- Joins a swinging hoof support to the shaft of its motor.
- Datum: the shaft's shoulder, which the hub sits against.
- Shaft: bare steel, 32 mm diameter, ending 49.5 mm from the datum, with an M8 thread in its end for a screw and washer.
- Key: 10 x 8 mm, 45.5 mm long, standing 3 mm out of the shaft.
- The support's arm, 12.7 mm stainless plate, is welded round the hub at mid-length.
- Torque: 331 N m held with a cow's leg on the plate; the motor's brake slips at 450.
- It must come off the shaft for service, after years in slurry.
- 80 a year.

A key and an end screw let the hub be drawn off. For that to work after years in slurry the two must not rust together. The hub is 304, which hardly rusts and also welds directly to the stainless arm. The shaft is plain steel and still rusts, the more so against stainless, so shaft, key and bore are coated with waterproof anti-seize paste each time the hub goes on.

It is turned from bar, bored to 32 mm, and the keyway is broached right through, 10.05 mm wide. The weld round the hub draws the bore in and would pinch the keyway, which has only 0.05 mm to spare on the key, so the last cut to 32 mm and then the broaching are done once the arm is on. The length is 50 mm, half a millimetre more than the shaft, so the end washer clamps the hub and not the shaft's end.

The key sets the limit. At 331 N m its flank carries 331 / 0.016 = 20.7 kN on 45.5 x 3 mm, or 152 MPa. When the brake slips at 450 it reaches 206 MPa, about where 304 begins to yield, so I would not put a stronger brake on this hub.

The outside is 56 mm, which leaves 8.7 mm of wall over the keyway to weld against.

CAD program (CadQuery, mm):

```python
"""Hoof hub."""

import cadquery as cq

KEY_W = 10
HOOF_SHAFT_D = 32
HOOF_HUB_D = 56
HOOF_HUB_L = 50


def keyway(bore_d, width, depth, length):
    return cq.Workplane("XY").box(bore_d / 2 + depth, width, length, centered=(False, True, False))


def sleeve(d, bore_d, length):
    return (
        cq.Workplane("XY")
        .circle(d / 2)
        .circle(bore_d / 2)
        .extrude(length)
        .edges("%CIRCLE")
        .chamfer(1)
    )


hub = sleeve(HOOF_HUB_D, HOOF_SHAFT_D, HOOF_HUB_L)
hub = hub.cut(keyway(HOOF_SHAFT_D, KEY_W + 0.05, 3.3, HOOF_HUB_L))  # DIN 6885

result = hub
```
